Behind a cleaning robot's bumper tube, each of two 12 mm rods carries a coil spring. One part per rod must seat the spring and end the bumper's travel.

Measured rearward from the back of the 32 mm steel tube:
- the rod starts at 0, where it is already welded to the tube, and passes right through the part;
- the spring, 18 mm inside and 22 outside, is fitted between 8 and 78 mm;
- the guide's front face stands at 78 mm, with a slot 18 mm wide and 12.5 high for the rod;
- the travel must end after 40 mm, metal on metal.

If a corner is struck, one part takes the machine's full push, 1.76 kN. The place is wet and gritty. Needed: 600 a year.

Both jobs fit one turned piece: a flange for the spring and a barrel that meets the guide. The barrel ends at 38 mm, which leaves exactly 40 mm of travel.

Its diameter is squeezed from two sides. It must pass inside the 18 mm spring, yet be taller than the 12.5 mm slot, or it would slip in. At 16 mm it bears on about 26 mm² above and below the slot, so 1.76 kN presses with 68 MPa. S235 takes that.

The flange is 26 mm across, 2 mm beyond the spring all round, and 8 mm thick. The 12.1 mm bore slides over the rod. At its front a 90° countersink, 20 mm across and so about 4 mm deep, makes room for the rod's own weld. In a plain bore, a 3 mm fillet would hold the flange about 3 mm off the tube and cut the travel to 37 mm.

S235 welds to the bumper's steel tube and is powder coated with it. The flat flange touches the round tube only along two short lines, 2.5 mm on each side of the countersink, so the weld has to fill the gap above and below.

The part in build123d (millimetres):

```python
"""Bumper sleeve. The spring's seat; its end stops the bumper."""

from build123d import *

def normal(place):
    return Plane(place).z_dir


BUMPER_TRAVEL = 40
SPRING_FITTED = 70
HERE = Location()


def outline(*corners):
    """A polygon; a corner's third number is its radius."""
    with BuildSketch() as sketch:
        Polygon(*(corner[:2] for corner in corners), align=None)
        for x, y, *radius in corners:
            if radius and radius[0]:
                fillet(sketch.vertices().sort_by_distance((x, y, 0))[0], radius[0])
    return sketch.sketch


def turned(*corners, frame=HERE, mode=Mode.ADD):
    """Revolves a profile of (radius, z) about z."""
    revolve(frame * Plane.XZ.location * outline(*corners), Axis(frame.position, normal(frame)), mode=mode)


end = 8 + SPRING_FITTED - BUMPER_TRAVEL
weld_room = 10 - 6.05  # the depth of a 90 degree countersink, which clears the rod's weld
with BuildPart() as sleeve:
    turned((6.05, weld_room), (10, 0), (12.5, 0), (13, 0.5), (13, 8), (8, 8), (8, end), (6.05, end))

result = sleeve.part
```
